The driven front wheels of a small push-along toy each need a centre that joins a steel axle to a soft tyre and passes 24 mN m without slipping. Measured from the car's middle, the 1.5 mm axle ends at 12.1 and has a straight knurl from 9.4 to 11.9, standing 0.07 proud; the car's side wall is at 9.0 and must not touch the tyre, whose inner face is at 9.4. The tyre is 12 across and 3.3 wide, with a 7.1 bore and four pockets at mid-width, each 50 degrees long and 8.2 across at the bottom; 400,000 centres are needed a year.

Acetal suits a piece that is pressed on a knurl and may rub on a wall. The hub is moulded, 7.4 across, so the 7.1 tyre is stretched over it. Four lugs rise to 8.2 and fill the tyre's pockets, which keeps it from creeping round or coming off. Their flanks lean back by 40 degrees, so the tyre slides over them in assembly.

The bore is 1.49 and grips the knurl over 2.5. At its surface 24 mN m is 32 N, which the knurl's teeth carry, so the plain interference can stay at 0.01. On the outer side a recess 4.8 across and 0.6 deep puts its floor level with the axle's end. A flat tool can then press the hub on until the two are flush, and no measuring is needed. On the inner side a boss stands 0.15 proud, so that it meets the wall before the tyre does.

The model, in build123d:

```python
"""Hub."""

from math import radians, tan
from build123d import *

DRAFT = 1
LEAD_IN, ROOT_R = 0.3, 0.3
KNURL_PRESS = 0.01
ON_FLOOR = (Align.CENTER, Align.CENTER, Align.MIN)
AXLE_D = 1.5
WHEEL_W = 3.3
HUB_D = 7.4
HUB_RECESS_D = 4.8
HUB_RECESS = 0.6
HUB_BOSS_D, HUB_BOSS = 4.4, 0.15
RIDGE_D, RIDGE_W, LUGS, LUG_ARC, LUG_FLANK = 8.2, 1.0, 4, 50, 40
TYRE_STRETCH = 0.3


def post(diameter, start, end, draft=DRAFT):
    """A round boss that has this diameter at its free end and grows toward its start."""
    with BuildPart() as boss:
        with BuildSketch(Plane.XY.offset(end)):
            Circle(diameter / 2)
        extrude(amount=abs(end - start), dir=(0, 0, start - end), taper=-draft)
    return boss.part


def bore(diameter, mouth, floor, lead_in=LEAD_IN, draft=0):
    """A hole along z that has this diameter at its floor, with a chamfer at its mouth."""
    way = 1 if floor > mouth else -1
    mouth_r = diameter / 2 + abs(floor - mouth) * tan(radians(draft))
    with BuildPart() as hole:
        with BuildSketch(Plane.XZ):
            Polygon((0, mouth), (mouth_r + lead_in, mouth), (mouth_r, mouth + way * lead_in), (diameter / 2, floor), (0, floor), align=None)
        revolve(axis=Axis.Z)
    return hole.part


def rings_at(part, z, smallest, largest):
    """The round edges about the z axis at this height, between two radii."""
    return [e for e in part.edges().filter_by(GeomType.CIRCLE) if e.is_closed and (e.arc_center - Vector(0, 0, z)).length < 0.01 and smallest < e.radius < largest]


def wheel_centre(outer_d):
    """A solid wheel from its inner side, z = 0, with a boss that keeps it off the chassis."""
    with BuildPart() as wheel:
        Cylinder(outer_d / 2, WHEEL_W, align=ON_FLOOR)
        add(post(HUB_BOSS_D, 0, -HUB_BOSS))
        add(post(HUB_RECESS_D, WHEEL_W, WHEEL_W - HUB_RECESS, 10 * DRAFT), mode=Mode.SUBTRACT)
        fillet(rings_at(wheel, WHEEL_W - HUB_RECESS, 0, outer_d / 2), ROOT_R)
        add(bore(AXLE_D - KNURL_PRESS, -HUB_BOSS, WHEEL_W, LEAD_IN / 2), mode=Mode.SUBTRACT)
    return wheel.part


def lugs():
    """The broken ridge round a hub, which keeps the tyre on and keys it."""
    height = (RIDGE_D - HUB_D) / 2 + TYRE_STRETCH
    with BuildPart() as lug:
        with BuildSketch(Plane.XZ):
            with Locations((RIDGE_D / 2, WHEEL_W / 2)):
                Trapezoid(RIDGE_W + 2 * height * tan(radians(LUG_FLANK)), height, 90 - LUG_FLANK, rotation=-90, align=(Align.CENTER, Align.MAX))
        revolve(axis=Axis.Z, revolution_arc=LUG_ARC)
    return [lug.part.rotate(Axis.Z, k * 360 / LUGS - LUG_ARC / 2) for k in range(LUGS)]


with BuildPart() as hub:
    add(wheel_centre(HUB_D))
    add(lugs())

result = hub.part
```
